In a classroom robot, 100 a year, an 85 × 56 mm computer board has to sit above another circuit board, firm enough for plugs pushed into its right-hand edge with 30 N. With the datum at the board's centre and at the height of the four supports, these are tapped or nutted M3 at (−21, ±16) and (36, ±16), while the board's underside is 11 mm up and its M2.5 holes are at (−39, ±24.5) and (19, ±24.5). A warm solid-state drive hangs 3.5 mm below the board from x −28 to 14, a 9 mm square cable clamp needs a seat at (−46, −36.5), 10.5 up, the right wall is at x 43, and plugs below end 9.9 mm under the datum. Four screws of the computer's cooler have their heads under the board, 4.5 mm across and 2.5 high, at (−30, −18), (−30, 15), (18, −18) and (18, 15).

The supports and the board's holes don't line up, so a plate has to link them. It is PETG, 3 mm thick and 87 × 60 mm, printed flat with everything else standing up from it.

Four tapered posts, 11 mm across at the foot and 7 at the top, carry the board 8 mm above the plate. That leaves room for the drive and for the heads of the M3 screws, which go in before the board. The wide foot stiffens each post against the push of a plug. It can't be wider: the post at (19, −24.5) clears the nearest cooler screw's head by only 0.2 mm.

Each post has a side slot for an M2.5 nut under 2 mm of plastic. An M2.5 × 6 screw through the 1.6 mm board passes right through the nut.

A 46 × 30 mm opening lets air to the drive. One corner of the plate is extended under a 9 mm square block, which holds the cable clamp level with the power socket, so a tug on the lead doesn't reach it.

The part in CadQuery (millimetres):

```python
"""Computer tray."""

import math
import cadquery as cq

SIDES = (-1, 1)
LEAD_IN = 0.5
LAYER = 0.25
NUT = {2.5: (5, 2), 3: (5.5, 2.4)}  # across flats, height
CLEAR = {2.5: 2.9, 3: 3.4}
NUT_PLAY = 0.3
NUT_SLOT, SLOT_L, SEAT_HOLE = {2.5: 2.25, 3: 3}, 7, {2.5: 2.7, 3: 3.2}
BARB = 0.3
BARB_GAP = 0.7
COLUMN_X = 70
PCB_T = 1.6
CARRIER, CARRIER_AT = (85, 56), (34, 62, 63)
CARRIER_HOLES = [(x, y) for x in (-39, 19) for y in (-24.5, 24.5)]
USB_C_Z = PCB_T + 1.6
TRAY_Z, TRAY_T, TRAY_NUT = 52, 3, 2
CLAMP_AT = (-46, -36.5)
CLAMP_FOOT = 9
CLAMP_DROP = 3.7
TRAY_LEGS, TRAY_POSTS = ([(x, CARRIER_AT[1] + t * 16) for t in SIDES] for x in (13, COLUMN_X))


def block(w, l, z0, z1, at=(0, 0)):
    return cq.Workplane("XY", origin=(*at, z0)).rect(w, l).extrude(z1 - z0)


def prism(across, sides, turn, z0, z1):
    return (
        cq.Workplane("XY")
        .transformed(offset=(0, 0, z0), rotate=(0, 0, turn))
        .polygon(sides, across / math.cos(math.pi / sides))
        .extrude(z1 - z0)
    )


def nut_seat(size, z, top):
    """The screw's way over a nut, all of straight bridges that print without support: one layer of three, which seat the nut, then three more across their corners."""
    return prism(SEAT_HOLE[size], 3, 0, z, z + LAYER).union(prism(CLEAR[size], 6, 30, z + LAYER, top))


def nut_way(size, z):
    """A nut's pocket and the slot that leads to it from -X: a flared mouth, whose ramps end in two barbs that the nut clicks past."""
    half = (NUT[size][0] + NUT_PLAY) / 2
    flat = half * math.tan(math.radians(30))
    side = [(flat, half), (-flat, half), (-flat - BARB_GAP, half - BARB), (-SLOT_L, half + 2 * LEAD_IN)]
    outline = [(2 * flat, 0), *side, *[(x, -y) for x, y in reversed(side)]]
    return cq.Workplane("XY", origin=(0, 0, z)).polyline(outline).close().extrude(-NUT_SLOT[size])


def nut_slots(body, size, grip, depth, seats):
    """Screw holes under these seats, with slots that take their nuts from the side that faces the middle and keep them when the screws are out."""
    room = (
        nut_way(size, -grip)
        .union(prism(CLEAR[size], 6, 0, -depth, -grip))  # room for the screw's tip
        .union(nut_seat(size, -grip, 0))
    )
    for seat in seats:
        turn = 0 if seat[0] > 0 else 180
        body = body.cut(room.rotate((0, 0, 0), (0, 0, 1), turn).translate(seat))
    return body


def shifted(places, by):
    return [(x + by[0], y + by[1]) for x, y in places]


screws, high = shifted(TRAY_LEGS + TRAY_POSTS, (-CARRIER_AT[0], -CARRIER_AT[1])), CARRIER_AT[2] - TRAY_Z

plate = block(CARRIER[0] + 2, CARRIER[1] + 4, 0, TRAY_T, (-1.5, 0)).edges("|Z").fillet(4)
air = block(46, 30, 0, TRAY_T, (5, 0)).edges("|Z").fillet(5)  # air to the solid-state drive
clamp_base = block(
    1.5 * CLAMP_FOOT, 2 * CLAMP_FOOT, 0, TRAY_T, (CLAMP_AT[0] + CLAMP_FOOT / 4, CLAMP_AT[1] + CLAMP_FOOT / 2)
)
clamp_seat = block(
    CLAMP_FOOT, CLAMP_FOOT, TRAY_T, high + USB_C_Z - CLAMP_DROP, CLAMP_AT
)  # seat of the power lead's clamp
cone = cq.Solid.makeCone(5.5, 3.5, high - TRAY_T)
standoffs = (
    cq.Workplane("XY", origin=(0, 0, TRAY_T))
    .pushPoints(CARRIER_HOLES)
    .eachpoint(lambda loc: cone.moved(loc), True)
)
screw_holes = cq.Workplane("XY").pushPoints(screws).circle(CLEAR[3] / 2).extrude(TRAY_T)

tray = plate.cut(air).union(clamp_base).union(clamp_seat).union(standoffs).cut(screw_holes)
tray = nut_slots(tray, 2.5, TRAY_NUT, high, [(x, y, high) for x, y in CARRIER_HOLES])

result = tray
```
